- Carries a roll of adhesive tape and turns with it while a brake holds the tape back: up to 0.55 N m.
- Places along the axis are from the middle of the tape, rear positive.
- Roll: card core, bore 76.2 to 77.8 mm, 80.5 mm outside, 50 mm wide. It goes on from the front and must stop with its middle at 0.
- Grip: four spring-steel leaves at 90 degrees, 14 mm wide and about 43.5 mm long along the axis, growing a few millimetres as they flatten. Each sits on a flat 33.5 mm from the axis, held at 0 by one M3x6 button-head screw.
- Shaft: seat 14.04 mm across from -3 to 5 for a permanent press fit, with a 20.5 mm collar in front of it.
- Stands: inner faces at -36 and 36.
- Rolls are changed by hand. Five drums a year.

Card cores vary by 1.6 mm, so the drum only has to fit the smallest one, and the leaves take up the rest. Its face is 75.8 mm, which slides into a 76.2 mm bore.

At the rear a lip, 80 mm across, starts at 25 mm and stops a 50 mm roll in its right place. It stays below the core's 80.5 mm outside, so it never touches the tape.

The drum is turned from 6061 and hollowed to 58 mm from both ends, which leaves a web from -3 to 5 mm. That saves weight, and the web also solves the threads. Under the leaf pockets the rim is only 33.5 - 29 = 4.5 mm thick, but the screws sit at 0, over the web, where the 7 mm M3 threads find solid metal.

The four pockets are milled afterwards, 48.6 x 14.3 mm. The length lets the leaves spread, and the width keeps them straight. Screw heads end about 2.4 mm below the drum's face. The lip and the outer rims are chamfered for the hands.

CAD program (FreeCAD, mm):

```python
"""Supply drum."""

import math
import FreeCAD as App
import Part
from FreeCAD import Vector

PITCH = {2: 0.4, 3: 0.5, 4: 0.7, 5: 0.8, 6: 1, 8: 1.25}
LEAD_IN = 0.4
DRUM_D, DRUM_L, DRUM_RECESS, DRUM_R = 75.8, 52, 58, 2  # for a tape core of 76.2
DRUM_WEB = (-3, 5)
DRUM_BORE = 14
DRUM_REAR, DRUM_LIP = 27, 80  # the core is pushed home against this lip
LEAF_W = 14
LEAF_TURNS, LEAF_FLOOR, LEAF_POCKET, LEAF_THREAD = (0, 90, 180, 270), 33.5, (48.6, LEAF_W + 0.3, 2.6), 7
TAPE_W = 50


def polar(r, degrees):
    return r * math.cos(math.radians(degrees)), r * math.sin(math.radians(degrees))


def rod(d, z0, z1):
    """A round length along z."""
    return Part.makeCylinder(d / 2, abs(z1 - z0), Vector(0, 0, min(z0, z1)))


def hole(part, d, at, along, depth, sink=0):
    """A hole from a point on a face, with a 90 degree countersink of that diameter."""
    part = part.cut(Part.makeCylinder(d / 2, depth, at, along))
    if sink:
        part = part.cut(Part.makeCone(sink / 2, d / 2, (sink - d) / 2, at, along))
    return part


def tap_drill(m):
    return round(m - PITCH[m], 1)


def pilot_depth(m, depth):
    return depth + 3 * PITCH[m]


def tapped(part, m, at, along, depth):
    """A blind tapped hole, drilled three pitches deeper."""
    part = hole(part, m, at, along, depth)
    return hole(part, tap_drill(m), at, along, pilot_depth(m, depth))


def seat(part, d, at, along, depth):
    """A fitting bore with its lead-in."""
    return hole(part, d, at, along, depth, d + 2 * LEAD_IN)


def rims(part, *circles):
    """The round edges about z that have these (diameter, z)."""
    return [e for e in part.Edges if isinstance(e.Curve, Part.Circle)
            and any(abs(2 * e.Curve.Radius - d) < 1e-3 and (e.Curve.Center - Vector(0, 0, z)).Length < 1e-3 for d, z in circles)]


start = -DRUM_L / 2
drum = rod(DRUM_D, start, DRUM_REAR).fuse(rod(DRUM_LIP, TAPE_W / 2, DRUM_REAR)).removeSplitter()
drum = drum.cut(rod(DRUM_RECESS, start, DRUM_WEB[0]))
drum = drum.cut(rod(DRUM_RECESS, DRUM_WEB[1], DRUM_REAR))
drum = drum.makeFillet(DRUM_R, rims(drum, *[(DRUM_RECESS, z) for z in DRUM_WEB]))
drum = drum.makeChamfer(LEAD_IN, rims(drum, (DRUM_D, start), (DRUM_RECESS, start), (DRUM_LIP, TAPE_W / 2), (DRUM_LIP, DRUM_REAR), (DRUM_RECESS, DRUM_REAR)))
drum = seat(drum, DRUM_BORE, Vector(0, 0, DRUM_WEB[0]), Vector(0, 0, 1), DRUM_L)

# pockets of the leaves
length, width, corner = LEAF_POCKET
pocket = Part.makeBox(DRUM_LIP / 2 - LEAF_FLOOR, width, length, Vector(LEAF_FLOOR, -width / 2, -length / 2))
pocket = pocket.makeFillet(corner, [e for e in pocket.Edges if e.BoundBox.XLength > 1])
for turn in LEAF_TURNS:
    drum = drum.cut(pocket.rotated(Vector(0, 0, 0), Vector(0, 0, 1), turn))
for turn in LEAF_TURNS:
    drum = tapped(drum, 3, Vector(*polar(LEAF_FLOOR, turn), 0), Vector(*polar(-1, turn), 0), LEAF_THREAD)

result = drum
Part.show(result)
```
